Owners push this arm by thumb onto a steering servo's output and hook a 0.9 mm wire rod into it, anywhere from 5 to 13 mm from the axis in steps of 2.5 mm or less. The output, standing on a turret 11.9 mm across, is a 20-tooth spline, 4.7 mm over its crests, 0.25 mm deep and 3 mm high; a 2.3 by 4 mm screw with a 4.5 mm head goes down its middle and needs about 3 mm of thread in it. Stall on 6 V gives 123 N mm, the steering must feel no slack at the spline, and the cars run outdoors from -10 to 50 °C; 200,000 horns a year.

Nylon suits an arm that gets knocked, and a two-part tool forms it with the splined socket on the core.

The socket tapers: 0.02 mm free at the mouth, so it starts easily, and 0.06 mm tight at its floor, so no slack remains. It is 2.5 mm deep on a 3 mm spline. The horn therefore seats on the spline's end and clears the turret by 0.5 mm.

The 7.4 mm hub leaves about 1.3 mm round the spline. A 5 mm counterbore takes the screw head and leaves 0.9 mm under it, so 3.1 mm of the screw enters the output.

Six 1 mm holes run from 4.5 to 14.5 mm, 2 mm apart. The arm is 1.4 mm thick and tapers from 6.2 to 4 mm. Pulled at the last hole with 123/14.5 = 8.5 N, it sees about 12 MPa at the first. Its underside is 3.1 mm above the turret, which leaves room for the wire's bent end.

The model, in build123d:

```python
"""Horn. Origin: the mouth of the splined socket."""

import math
from build123d import *

RIB_DRAFT = 1
SHUT_DRAFT = 3
LEAD_IN = 0.3
SPLINE_D = 4.7
SPLINE_TEETH, SPLINE_DEPTH = 20, 0.25  # 20-tooth micro servo spline
HUB_D, HORN_TIP_R, HORN_TIP_X, HORN_ROOT_W = 7.4, 2, 14, 6.2
HUB_H, SOCKET_DEPTH, ARM_T, HUB_PROUD = 4.2, 2.5, 1.4, 0.2
HORN_BORE_D, COUNTERBORE_D, COUNTERBORE_DEPTH = 2.7, 5, 0.8
LINK_HOLE_D, LINK_HOLES, LINK_PITCH, LINK_FIRST = 1, 6, 2, 4.5
SPLINE_FIT = (0.02, -0.06)  # on the diameter: the socket is free at its mouth and tight at its floor, a thumb's push
HORN_EDGE_R = 0.15
ARM_Z = HUB_H - HUB_PROUD - ARM_T
Z = (0, 0, 1)
UP = (Align.CENTER, Align.CENTER, Align.MIN)


def polar(radius, degrees):
    return radius * math.cos(math.radians(degrees)), radius * math.sin(math.radians(degrees))


def level(z):
    return Plane.XY.offset(z)


def spline_outline(diameter):
    """Serrations with flat crests and roots."""
    step, crest, root = 360 / SPLINE_TEETH, diameter / 2, diameter / 2 - SPLINE_DEPTH
    tooth = [(root, -0.4), (crest, -0.12), (crest, 0.12), (root, 0.4)]
    with BuildSketch() as outline:
        Polygon([polar(r, step * (k + f)) for k in range(SPLINE_TEETH) for r, f in tooth], align=None)
    return outline.sketch


with BuildPart() as horn:
    with BuildSketch(level(ARM_Z)):
        Circle(HUB_D / 2)
    extrude(amount=-ARM_Z, taper=RIB_DRAFT)
    with BuildSketch(level(ARM_Z)):
        Circle(HUB_D / 2)
    extrude(amount=HUB_H - ARM_Z, taper=RIB_DRAFT)
    fillet(horn.edges().group_by(Axis.Z)[-1], HORN_EDGE_R)
    with BuildSketch(level(ARM_Z), mode=Mode.PRIVATE) as outline:
        flank = math.degrees(math.acos((HORN_ROOT_W / 2 - HORN_TIP_R) / HORN_TIP_X))
        (x0, y0), (x1, y1) = polar(HORN_ROOT_W / 2, flank), polar(HORN_TIP_R, flank)
        with BuildLine():
            for side in (-1, 1):
                Line((x0, side * y0), (HORN_TIP_X + x1, side * y1))
            ThreePointArc((x0, y0), (-HORN_ROOT_W / 2, 0), (x0, -y0))
            ThreePointArc((HORN_TIP_X + x1, -y1), (HORN_TIP_X + HORN_TIP_R, 0), (HORN_TIP_X + x1, y1))
        make_face()
    with BuildPart(mode=Mode.PRIVATE) as arm:
        extrude(outline.sketch, amount=ARM_T, dir=Z, taper=RIB_DRAFT)
        fillet(arm.edges().group_by(Axis.Z)[-1], HORN_EDGE_R)
    add(arm.part)
    sections = [level(z) * spline_outline(SPLINE_D + fit) for z, fit in zip((0, SOCKET_DEPTH), SPLINE_FIT)]
    loft(sections, ruled=True, mode=Mode.SUBTRACT)
    Cone(SPLINE_D / 2 + LEAD_IN / 2, SPLINE_D / 2 - LEAD_IN, 1.5 * LEAD_IN, align=UP, mode=Mode.SUBTRACT)
    Cylinder(HORN_BORE_D / 2, HUB_H, align=UP, mode=Mode.SUBTRACT)
    with BuildSketch(level(HUB_H)):
        Circle(COUNTERBORE_D / 2)
    extrude(amount=-COUNTERBORE_DEPTH, taper=SHUT_DRAFT, mode=Mode.SUBTRACT)
    with Locations(*[(LINK_FIRST + k * LINK_PITCH, 0, ARM_Z) for k in range(LINK_HOLES)]):
        Cylinder(LINK_HOLE_D / 2, ARM_T, align=UP, mode=Mode.SUBTRACT)

result = horn.part
```
